- The piece is a dark belt across the foot of a display figure's bright metal side wall, at the hip.
- Datum: the wall's bottom edge, at mid-width.
- Wall: 154 mm wide where the belt lies, and flat but for the last 2.4 mm at each side, where it bends inward. A window 128 mm wide, at mid-width, opens in it from 23.5 mm up.
- Two 3 mm rivets already join the wall to the floor's flange behind it, 13.5 mm up and 45 mm to each side. They pass through the belt too.
- Below: the top of a wooden leg, 1.5 mm under the wall's edge and standing out beyond the belt.
- No load but a visitor's touch, so no sharp corners.
- Indoors; one a year.

With no load to carry, the belt is chosen for its look and for the two rivets it shares. It is a flat strip of DC01 steel, 154 x 24 x 2 mm, cut by laser. Mild steel takes paint well, and the dark coat sets it off from the bright wall.

The length equals the wall's width, so the belt runs from edge to edge. Its lower edge lines up with the wall's, which keeps the 1.5 mm gap above the leg. At 24 mm high it covers the wall below the window and stands 0.5 mm past the window's lower edge.

Two 3.2 mm holes sit 13.5 mm up and 45 mm to each side, so the rivets that hold the floor hold the belt as well and no extra holes are needed in the wall. Corners have a 1.5 mm radius, and the strip is tumbled before painting to take off the laser's burr.

CAD program (build123d, mm):

```python
"""Band. The origin is the middle of its outer face, 12 mm above the wall's bottom edge; x runs up the wall and z into it.
RIGHT_HEM and FLOOR_RIVET_UP are counted from 1.5 mm below that edge."""

from build123d import *

RIVET_HOLE = 3.2
HIP_Z = 120
DEPTH, MID_Y = 154, -3
RIVET_ACROSS = 45
RIGHT_X = -155
RIGHT_LEAN = 6
RIGHT_HEM = 1.5
FLOOR_RIVET_UP = 15
BAND_T, BAND_H = 2, 24


def frame(origin, x_dir=(1, 0, 0), z_dir=(0, 0, 1)):
    return Plane(origin, x_dir, z_dir).location


def seat(place, point, out):
    """Where a screw or rivet bears: at point on place, with its head toward out."""
    return place * Plane(point, z_dir=out).location


def within(place, seats):
    return [place.inverse() * s for s in seats]


SIDES = (-1, 1)
RIGHT_WALL = Location((RIGHT_X, MID_Y, HIP_Z), (0, RIGHT_LEAN, 0)) * frame((0, 0, 0), (0, 0, 1), (1, 0, 0))
BAND = RIGHT_WALL * Pos(RIGHT_HEM + BAND_H / 2, 0, -BAND_T)
BAND_RIVETS = [seat(RIGHT_WALL, (FLOOR_RIVET_UP, side * RIVET_ACROSS, -BAND_T), (0, 0, -1)) for side in SIDES]

with BuildPart() as band:
    with BuildSketch():
        RectangleRounded(BAND_H, DEPTH, 1.5)
    extrude(amount=BAND_T)
    with Locations(*within(BAND, BAND_RIVETS)):
        Hole(RIVET_HOLE / 2, BAND_T)

result = band.part
```
